Background: the free-running pulleys of a tracked robot sit on fixed axles. This part retains the pulley's bearings on the axle and closes the hub against grit. It stands still while the pulley turns round it.

Axial positions from the body wall, in mm:

- The outer bearing's inner ring ends at 56. Its outside diameter is 17.1; the outer ring beside it turns.
- The axle ends at 55.5, with an M6 thread 18 deep.
- The pulley's hub has a 21 bore from 56 to 77.
- The pulley's outer face is at 82.5, and nothing may stand beyond it, since walls and rubble scrape past.

It must come off with a hand tool from outside whenever the track is changed. Two a year.

A thin washer would hold the bearing, but it would leave a well some 20 mm deep in the hub, where grit packs against the bearing's seal. I fill that well with a plug, 20 mm across in the 21 mm bore. The gap of 0.5 mm all round keeps it from rubbing. Finer grit still gets through the gap, and only the bearing's own seal stops that.

Its inner end steps down to 17 mm for 1 mm, so it presses on the standing inner ring and clears the turning outer one. As the axle stops 0.5 mm short of the ring's face, the screw clamps the bearing and not the axle.

The plug is 23 mm long and ends at 79 mm, 2 mm proud of the hub and still 3.5 mm inside the pulley's face. A countersink 13.6 mm wide hides the M6 screw's head, where rubble can't catch it and a hex key still reaches.

It is turned from 6061-T6 bar, with the step cut from the back.

The part in CadQuery (millimetres):

```python
"""Idler cap. z = 0 is its inner end, 56 mm from the body wall, and z points outward."""

import cadquery as cq

CLEAR = {3: 3.4, 4: 4.5, 5: 5.5, 6: 6.6}
BEARING_W = 8
BEARING_1 = 30
SPACER_L = 10
BEARING_2 = BEARING_1 + BEARING_W + SPACER_L
STACK_END = BEARING_2 + BEARING_W
CAP_D = 17
SINK_D = 13.6
IDLER_CAP_D, IDLER_CAP_END, IDLER_CAP_STEP = 20, 79, 1
IDLER_CAP_L = IDLER_CAP_END - STACK_END
LEAD_IN = 0.5

cap = (
    cq.Workplane("XY")
    .circle(CAP_D / 2)
    .extrude(IDLER_CAP_STEP)  # bears on the inner ring only
    .faces(">Z")
    .workplane()
    .circle(IDLER_CAP_D / 2)
    .extrude(IDLER_CAP_L - IDLER_CAP_STEP)
    .faces(">Z")
    .edges()
    .chamfer(LEAD_IN)
    .faces(">Z")
    .workplane()
    .cskHole(CLEAR[6], SINK_D, 90)
)

result = cap
```
